This shaft joins the roll reducer in a robot's forearm to the wrist fork. 2,000 a year. Distances run forward from the reducer's output face; y is square to the axis.

Reducer: its 62 mm round output flange stands 2 mm proud, with eight M4 threads on a 52 mm circle and one 4 mm dowel hole on the same circle, midway between two threads. The 25 × 2 mm collar of a hose sleeve must be trapped against this face.

Fork: it meets the shaft's end at 62 mm, in a 44 mm bore 3 deep, with four 5.5 mm holes and two 4 mm dowel holes on a 32 mm circle, the dowels on y and the four holes at 45° to it. Its hose hole is 19 mm.

Between them, a cable cassette slides on from 30 to 56 mm; its 44 mm bore has a flat 19 mm from the axis, toward +y. A loose stop ring of 44 mm bore turns at 13 to 29.5 mm. The shaft must push it with a driver 10 mm wide, at 18 mm on the +y side, inside a radius of 28 mm.

Peak torque is 53 N m. The tool load is 150 N, 243 mm beyond the end.

One piece of C45, turned from bar, carries everything, so all diameters share one axis. The flat and holes are milled afterwards and the shaft is blackened.

At the reducer a 66 mm flange, 8 mm thick, fits over the 62 mm output with a recess 1.5 mm deep. Its M4 heads just clear the 44 mm stem. A shallow recess of 25.4 mm traps the sleeve's collar, and a 19 mm bore continues the hose way.

The stem is 0.04 mm under the fork's bore. A flat from 30 mm to the end keys the cassette. The end has four M5 threads and two pressed dowels. If the dowels alone took the torque, each would bear 53 / 0.032 = 1.66 kN, or 132 MPa in shear.

The stop driver is the head of an M6 screw, seated 0.7 mm deep in the stem. It meets about 53 / 0.024 = 2.2 kN, a good reason for steel. Being a screw, it can be replaced after a crash.

CAD program (build123d, mm):

```python
"""Axis 4 shaft, forward from the reducer's output face at z = 0. OUT_4, STOP_4_X, CASSETTE_4_X and SHAFT_END count from the elbow's axis."""

import math
from collections import namedtuple
from build123d import *

RANGES = ((-170, 170), (-100, 130), (-200, 70), (-270, 270), (-130, 130), (-400, 400))
LEAD_IN, PLAY = 0.5, 0.04  # chamfer at each seat; a pilot is PLAY under its bore
PITCH = {2.5: 0.45, 3: 0.5, 4: 0.7, 5: 0.8, 6: 1, 8: 1.25, 10: 1.5}  # ISO 261 coarse
CLEAR = {2.5: 2.9, 3: 3.4, 4: 4.5, 5: 5.5, 6: 6.6, 8: 9, 10: 11, 12: 13.5}  # ISO 273 medium
SINK_D = {2.5: 5, 3: 6.5, 4: 8, 5: 10, 6: 11, 8: 16}


def polar(r, angle, centre=(0, 0)):
    return centre[0] + r * math.cos(math.radians(angle)), centre[1] + r * math.sin(math.radians(angle))


def ring(pcd, count, start=None, centre=(0, 0)):
    """A bolt circle; it straddles the first axis unless a start angle is given."""
    start = 180 / count if start is None else start
    return [polar(pcd / 2, start + k * 360 / count, centre) for k in range(count)]


Bolts = namedtuple("Bolts", "pcd count screw")
Pins = namedtuple("Pins", "pcd count d")  # the dowels that clock a link on an output flange
Reducer = namedtuple("Reducer", "nose_d nose flange_d seat tail_d length out_d out_t cup_d bore mount output pins back")
REDUCER_4 = Reducer(72, 18, 93, 27, 72, 45, 62, 16, 51, 21, Bolts(82, 8, 5), Bolts(52, 8, 4), Pins(52, 1, 4), None)
OUT_4 = 228
OUT_PILOT = 1.5
DOWEL = {3: (8, 4), 4: (12, 7), 6: (12, 7)}  # ISO 2338: length, and how deep it is pressed in
DOWEL_TIGHT = 0.03
DOWEL_SLOT = 0.3  # a dowel in a slot has this much room each way
STOP_4_X, STOP_4_SEAT, STOP_4_OVERTRAVEL = 246, 21.3, 5
STOP_RING_D = 65
STOP_RING_SWING = (RANGES[3][1] + STOP_4_OVERTRAVEL) / 2  # how far the stop ring turns each way, against the shaft and against the forearm
CASSETTE_4_X = 258
SHAFT_D, SHAFT_BORE, SHAFT_END, SHAFT_FLAT, SHAFT_SCREWS, SHAFT_DOWELS = 44, 19, 290, 19, ring(32, 4), ring(32, 2)


def across(axis, level):
    """The plane square to an axis at that level; a sketch on it has the other two coordinates in their order."""
    return {"X": Plane.YZ.offset(level), "Y": Plane.XZ.offset(-level), "Z": Plane.XY.offset(level)}[axis[-1]]


def way_of(side):
    return Vector(*(float(side[0] + "1") * (axis == side[1]) for axis in "XYZ"))


def facing(side, level, spot=(0, 0)):
    """The place at that spot and level whose z looks toward a side, such as "-Y"."""
    plane = across(side, level)
    return Plane(plane.from_local_coords(tuple(spot[:2])), plane.x_dir, way_of(side)).location


def outline(circles, axis="Z", level=0, inset=0):
    """The face inside arcs and tangents that run anticlockwise round circles (u, v, r); r < 0 is a hollow."""
    circles = [(Vector(u, v), r - inset) for u, v, r in circles]
    normals = []
    for (a, ra), (b, rb) in zip(circles, circles[1:] + circles[:1]):
        normals.append(math.atan2((b - a).Y, (b - a).X) - math.acos((ra - rb) / (b - a).length))
    edges = []
    for k, (centre, r) in enumerate(circles):
        come, go = normals[k - 1], normals[k]
        turn = (go - come) % math.tau if r > 0 else -((come - go) % math.tau)
        rays = [Vector(math.cos(a), math.sin(a)) for a in (come, come + turn / 2, go)]
        after, r_after = circles[(k + 1) % len(circles)]
        edges += [Edge.make_three_point_arc(*(centre + ray * r for ray in rays)), Edge.make_line(centre + rays[2] * r, after + rays[2] * r_after)]
    return across(axis, level) * Face(Wire(edges))


def oblong(w, h, r, centre=(0, 0)):
    return [(centre[0] + i * (w / 2 - r), centre[1] + j * (h / 2 - r), r) for i, j in ((1, 1), (-1, 1), (-1, -1), (1, -1))]


def prism(circles, axis, start, end, draft=0):
    """An outline drawn from one level to another, narrowing by its draft angle."""
    with BuildPart() as feature:
        if draft:
            loft([outline(circles, axis, start), outline(circles, axis, end, abs(end - start) * math.tan(math.radians(draft)))], ruled=True)
        else:
            extrude(outline(circles, axis, start), abs(end - start), way_of("+-"[end < start] + axis))
    return feature.part


def turned(profile, axis="Z", centre=(0, 0)):
    """A profile of (radius, level) revolved about an axis."""
    profile = [p for p, before in zip(profile, profile[-1:] + profile[:-1]) if p != before]
    with BuildPart() as feature:
        revolve(Face(Wire.make_polygon([(r, 0, level) for r, level in profile])), Axis.Z)
    return facing("+" + axis, 0, centre) * feature.part


def rod(d, axis, start, end, centre=(0, 0), bore=0, draft=0):
    tip = d / 2 - abs(end - start) * math.tan(math.radians(draft))
    return turned([(bore / 2, start), (d / 2, start), (tip, end), (bore / 2, end)], axis, centre)


def arc_bar(r0, r1, a0, a1, axis, start, end, centre=(0, 0)):
    """A stretch of a ring, between two radii and two angles."""
    inner, outer = ([polar(r, a, centre) for a in (a0, (a0 + a1) / 2, a1)] for r in (r0, r1))
    edges = [Edge.make_three_point_arc(*outer), Edge.make_line(outer[2], inner[2]), Edge.make_three_point_arc(*inner[::-1]), Edge.make_line(inner[0], outer[0])]
    with BuildPart() as feature:
        extrude(across(axis, start) * Face(Wire(edges)), abs(end - start), way_of("+-"[end < start] + axis))
    return feature.part


def slab(axis, start, end):
    return prism(oblong(1400, 1400, 10), axis, start, end)


Cut = namedtuple("Cut", "kind name side spots size top floor island pitch frame", defaults=(0, None, Location()))
DRILL_POINT, TAP_RUN_OUT = 140, 2.5  # degrees; pitches of drilled hole under a thread


def sunk(kind, name, side, spots, size, top, depth):
    return Cut(kind, name, side, spots, size, top, top - depth * float(side[0] + "1"))


def tight_holes(name, side, spots, level, d=4, through=0):
    """Reamed holes that hold dowels."""
    return sunk("ream", name, side, spots, d - DOWEL_TIGHT, level, DOWEL[d][1] + through)


def tap_drill(cut):
    return round((cut.size - (cut.pitch or PITCH[cut.size])) * 20) / 20


def ream_drill(cut):
    return round((cut.size - 0.2) * 20) / 20


def cutter(cut):
    """What a feature takes away, with its mouth at z = 0."""
    depth = abs(cut.top - cut.floor)
    if cut.kind == "face":
        return slab("Z", -depth, 60)
    if cut.kind == "pocket":
        return prism(oblong(*cut.size), "Z", -depth, 0)
    if cut.kind == "sweep":
        r0, r1 = SHAFT_D / 2 - cut.size, STOP_RING_D / 2 + cut.size
        ends = [prism([(*polar(r, way * STOP_RING_SWING), cut.size / 2) for r in (r0, r1)], "Z", -depth, 0) for way in (-1, 1)]
        return arc_bar(r0, r1, -STOP_RING_SWING, STOP_RING_SWING, "Z", -depth, 0) + ends
    r, point = cut.size / 2, 1 / math.tan(math.radians(DRILL_POINT / 2))
    if cut.kind == "tap":
        core, deep = tap_drill(cut) / 2, depth + TAP_RUN_OUT * (cut.pitch or PITCH[cut.size])
        return turned([(0, 0), (r, 0), (r, -depth), (core, -depth), (core, -deep), (0, -deep - core * point)])
    if cut.kind == "ream":
        core, deep = ream_drill(cut) / 2, depth + 1
        return turned([(0, 0), (r, 0), (r, -depth), (core, -depth), (core, -deep), (0, -deep - core * point)])
    if cut.kind == "drill":
        return turned([(0, 0), (r, 0), (r, -depth), (0, -depth - r * point)])
    if cut.kind == "slot":
        return prism([(0, way * DOWEL_SLOT, r) for way in (-1, 1)], "Z", -depth, 0)
    if cut.kind == "fit":
        return turned([(0, 0), (r + LEAD_IN, 0), (r, -LEAD_IN), (r, -depth), (0, -depth)])
    return rod(cut.size, "Z", -depth, 0, bore=cut.island)


def machine(cuts, frame=Location()):
    """Takes the machined features out of the part that is being built."""
    for cut in cuts:
        tool = cutter(cut)
        add([frame * cut.frame * facing(cut.side, cut.top, spot) * tool for spot in cut.spots], mode=Mode.SUBTRACT)


def from_bar(outside, inside):
    return turned(outside + inside[::-1])


def edge(r, z0, z1, chamfer):
    """A straight stretch with both ends broken; the chamfer is negative on an outside."""
    return [(r + chamfer, z0), (r, z0 + abs(chamfer)), (r, z1 - abs(chamfer)), (r + chamfer, z1)]


COLLAR = (25, 2)  # of the hose sleeve, shut in between the shaft and the reducer
SHAFT_L, SHAFT_FLANGE_T, FLAT_START = SHAFT_END - OUT_4, 8, CASSETTE_4_X - OUT_4
SHAFT = (edge(REDUCER_4.out_d / 2 + 2, -OUT_PILOT, SHAFT_FLANGE_T, -0.5) + [((SHAFT_D - PLAY) / 2, SHAFT_FLANGE_T), ((SHAFT_D - PLAY) / 2, SHAFT_L - LEAD_IN), ((SHAFT_D - PLAY) / 2 - LEAD_IN, SHAFT_L)],
         [(REDUCER_4.out_d / 2 + 0.3, -OUT_PILOT), (REDUCER_4.out_d / 2, 0.3 - OUT_PILOT), (REDUCER_4.out_d / 2, 0), (COLLAR[0] / 2 + 0.2, 0),
          (COLLAR[0] / 2 + 0.2, COLLAR[1] + 0.1), *edge(SHAFT_BORE / 2, COLLAR[1] + 0.1, SHAFT_L, LEAD_IN)])
SHAFT_CUTS = [
    Cut("pocket", "flat for the cassette", "+Z", [(0, SHAFT_FLAT + 10)], (40, 20, 6.5), SHAFT_L, FLAT_START),
    Cut("tap", "fork screws", "+Z", SHAFT_SCREWS, 5, SHAFT_L, SHAFT_L - 10),
    tight_holes("fork dowels", "+Z", SHAFT_DOWELS, SHAFT_L),
    Cut("drill", "reducer screws", "-Z", ring(*REDUCER_4.output[:2]), CLEAR[4], 0, SHAFT_FLANGE_T + 0.5),
    tight_holes("reducer dowel", "-Z", ring(*REDUCER_4.pins[:2]), 0, through=2),
    Cut("sink", "stop screw seat", "+Y", [(0, STOP_4_X - OUT_4)], SINK_D[6], SHAFT_D / 2, STOP_4_SEAT),
    sunk("tap", "stop screw", "+Y", [(0, STOP_4_X - OUT_4)], 6, STOP_4_SEAT, 14.5),
]

with BuildPart() as shaft:
    add(from_bar(*SHAFT))
    machine(SHAFT_CUTS)

result = shaft.part
```
